Two cranks on a walking toy must stay exactly half a turn apart while one gear between them drives both. Design the shaft that joins the three. Measured from the middle of the shaft, the gear's hub fills 3.9 mm to each side. The crank hubs, about 6 mm in outside diameter, begin at 4 mm, and the inner faces of their 1.6 mm thick discs lie at 12.5 mm. All three are plastic, pushed on by hand, and their bores will be made to suit the shaft. At stall the gear delivers 56 mN m; unloaded it turns at 33 rpm. A crank pin may then push with 10 N at 16 mm from the middle, while the crank hub's bearing is centred at 11 mm. The quantity is 100,000 a year, for dry use with the odd damp hand.

A hexagon drives plastic hubs by its flats and lets the second crank go on at exactly 180° to the first. I take 2.5 mm across flats, which leaves about 1.5 mm of wall in a 6 mm hub.

Steel is needed for stiffness at this size. Torsion at stall is 56/(0.19 × 2.5³) = 19 MPa. Bending from the overhung pin is 10 × 5/(0.104 × 2.5³) = 31 MPa if the shaft carries it alone. Both are low for C10C.

The length of 26 mm puts each end 0.5 mm inside its crank disc. Each hub then has 9 mm on the shaft and bottoms on its end, which sets the cranks' spacing without a shoulder. Both ends have a chamfer, 0.45 mm at the corners, to find the bores. The plain section suits forming from wire in a hexagon die, and nickel plating keeps off rust.

The model, in FreeCAD:

```python
"""Hex shaft. It runs along z from one end at z = 0, so its middle, from which the brief measures, lies at z = 13."""

import FreeCAD as App
import Part
from FreeCAD import Vector
from math import cos, pi, radians, sin


def polar(start, length, angle):
    return start[0] + length * cos(radians(angle)), start[1] + length * sin(radians(angle))


def polygon(at, across_flats, sides=6):
    return [polar(at, across_flats / 2 / cos(pi / sides), 360 * k / sides) for k in range(sides)]


SLIP = 0.1
CENTRE = (0, 0)
HEX_AF, HEX_LENGTH, HEX_CHAMFER = 2.5, 26, 0.5


def face(points):
    return Part.Face(Part.makePolygon(points + points[:1]))


def pin_profile(d, length, edge):
    """Half the section of a shaft with chamfered ends: (radius, z)."""
    r = d / 2
    return [(0, 0), (r - edge, 0), (r, edge), (r, length - edge), (r - edge, length), (0, length)]


def hex_profile():
    return pin_profile(HEX_AF / cos(pi / 6) + SLIP, HEX_LENGTH, HEX_CHAMFER)


shaft = face([Vector(x, y, 0) for x, y in polygon(CENTRE, HEX_AF)]).extrude(Vector(0, 0, HEX_LENGTH))
envelope = face([Vector(r, 0, z) for r, z in hex_profile()]).revolve(Vector(0, 0, 0), Vector(0, 0, 1), 360)

result = shaft.common(envelope).removeSplitter()
Part.show(result)
```
